- Covers a safety valve's adjusting screw and carries its test lever. 8,000 a year.
- Datum: the body's top face, with a spigot 19.94 mm in diameter and 8 mm high. A groove 4 mm up takes the tip of an M3×6 side screw.
- Inside: locknut, 19.6 mm over corners, 8 to 12 mm up; 12 mm screw up to 17.2 mm; lifting washer, 15 mm in diameter, underside at 32.9 mm; spindle top at 40.7 mm. Washer and spindle rise 5 mm.
- Lever: two 2 mm cheeks, 10.6 mm apart, pass on both sides of the spindle. Pivot: 4 mm pin, 14.5 mm off the axis, 35 mm up.
- The cap stops the lever: flat underside at 19 mm at rest, flat upper edge at 37.4 mm when pulled.
- Worst loads: 850 N down on the pivot, 610 N up on the upper stop.
- Boiler room, damp and hot.

Dome, pivot lug and screw boss in one piece suit a hot forging in CW617N brass. The dies part on the lug's middle plane, and the lug has 3° of draft.

The bore is 20 mm for the first 13.2 mm, over spigot and locknut. Above that it is 17.5 mm, which leaves the lifting washer 1.25 mm a side. It runs 45 mm deep plus the drill's point, so the rising spindle stays clear.

Two windows, milled from opposite sides, let the lever through. Their sills at 19 mm and tops at 37.4 mm are its stops. Between them stand two posts 10 mm wide, with 0.3 mm to each cheek. The lug is also 10 mm wide, with a 4.1 mm hole.

The boss gives the M3 thread more length than the 1.75 mm skirt could. The posts are also only 1.75 mm thick, so the pivot and stop loads should be proved by a pull test.

CAD program (CadQuery, mm):

```python
"""Cap. The adjusting screw ends below the cap's windows, and the cap's bore clears the lifting washer by 1.25 mm a side."""

from math import cos, radians, sin, tan
import cadquery as cq

CAP_THREAD = (3, 0.5)
POINT = tan(radians(31))  # height over radius of a 118 degree drill's point
FORGE_DRAFT = 3
HOUSING_Z = 163
SPIGOT_D = 20
SPIGOT_H = 8
CAP_D, CAP_H, DOME_R, SILL, LUG_W, LUG_R = 21, 52, 6, 19, 10, 4.5
PIVOT_X = 14.5
PIVOT_Z = 198
LUG_HOLE = 4.1
SKIRT_D, SKIRT_H, SKIRT_BORE_DEPTH, CAP_BORE, CAP_BORE_DEPTH, BOSS_D, BOSS_Y = 23.5, 12, 13.2, 17.5, 45, 7, 13.5
CREST_Z = 194
FREE_PLAY = 1.9
HAND_LIFT = 4.5
LIFTER_Z = CREST_Z + FREE_PLAY
PIVOT_H = PIVOT_Z - HOUSING_Z
WINDOW = (SILL, LIFTER_Z + HAND_LIFT - HOUSING_Z)  # sill and top are the lever's stops


def toward(start, length, angle):
    return start[0] + length * cos(radians(angle)), start[1] + length * sin(radians(angle))


CAP_INSIDE = [(SPIGOT_D / 2 + 0.3, 0), (SPIGOT_D / 2, 0.3), (SPIGOT_D / 2, SKIRT_BORE_DEPTH), (CAP_BORE / 2, SKIRT_BORE_DEPTH + 1.5),
              (CAP_BORE / 2, CAP_BORE_DEPTH)]
CAP_DRILL = CAP_BORE - 0.5


def outline(corners):
    """A sketch through corners (u, v), or (u, v, radius) where they are rounded."""
    points = [c[:2] for c in corners]
    sketch = cq.Sketch().polygon([*points, points[0]])
    for c in corners:
        if c[2:]:
            sketch = sketch.vertices(cq.selectors.NearestToPointSelector((c[0], c[1], 0))).fillet(c[2]).reset()
    return sketch


def forged_cap():
    """Dome, lug and the boss for the cap screw; the dies part on the lug's middle plane."""
    lug = [(*toward((PIVOT_X, PIVOT_H), LUG_R / cos(radians(35)), a), LUG_R - 0.2) for a in (-5, 65)]
    dome = (
        cq.Workplane("XZ")
        .placeSketch(outline([(0, 0), (SKIRT_D / 2, 0), (SKIRT_D / 2, SKIRT_H, 20), (CAP_D / 2, SILL, 10),
                              (CAP_D / 2, CAP_H - 0.5, DOME_R), (0, CAP_H)]))
        .revolve(360, (0, 0, 0), (0, 1, 0))
    )
    lug_half = (
        cq.Workplane("XZ")
        .placeSketch(outline([(CAP_D / 2 - 3, WINDOW[0] - 2), *lug, (PIVOT_X - 2, PIVOT_H + LUG_R + 0.3, 3),
                              (CAP_D / 2 - 3, PIVOT_H)]))
        .extrude(LUG_W / 2, taper=FORGE_DRAFT)
    )
    boss = cq.Solid.makeCone(BOSS_D / 2 + 0.4, BOSS_D / 2, BOSS_Y - CAP_D / 2 + 1,
                             pnt=cq.Vector(0, CAP_D / 2 - 1, SPIGOT_H / 2), dir=cq.Vector(0, 1, 0))
    return dome.union(lug_half.mirror("XZ", union=True)).union(cq.Workplane(obj=boss))


bore = (
    cq.Workplane("XZ")
    .polyline([(0, 0), *CAP_INSIDE, (CAP_DRILL / 2, CAP_BORE_DEPTH), (0, CAP_BORE_DEPTH + CAP_DRILL / 2 * POINT)])
    .close()
    .revolve(360, (0, 0, 0), (0, 1, 0))
)
windows = (
    cq.Workplane("XY", origin=(0, 0, WINDOW[0]))
    .pushPoints([(0, side * (LUG_W + CAP_D) / 2) for side in (1, -1)])
    .box(2 * CAP_D, CAP_D, WINDOW[1] - WINDOW[0], centered=(True, True, False))
)
pivot_hole = cq.Workplane("XZ").center(PIVOT_X, PIVOT_H).circle(LUG_HOLE / 2).extrude(LUG_W, both=True)
screw_hole = cq.Workplane("XZ", origin=(0, BOSS_Y, SPIGOT_H / 2)).circle(CAP_THREAD[0] / 2).extrude(BOSS_Y / 2)

cap = forged_cap().cut(bore).cut(windows).cut(pivot_hole).cut(screw_hole)

result = cap
```
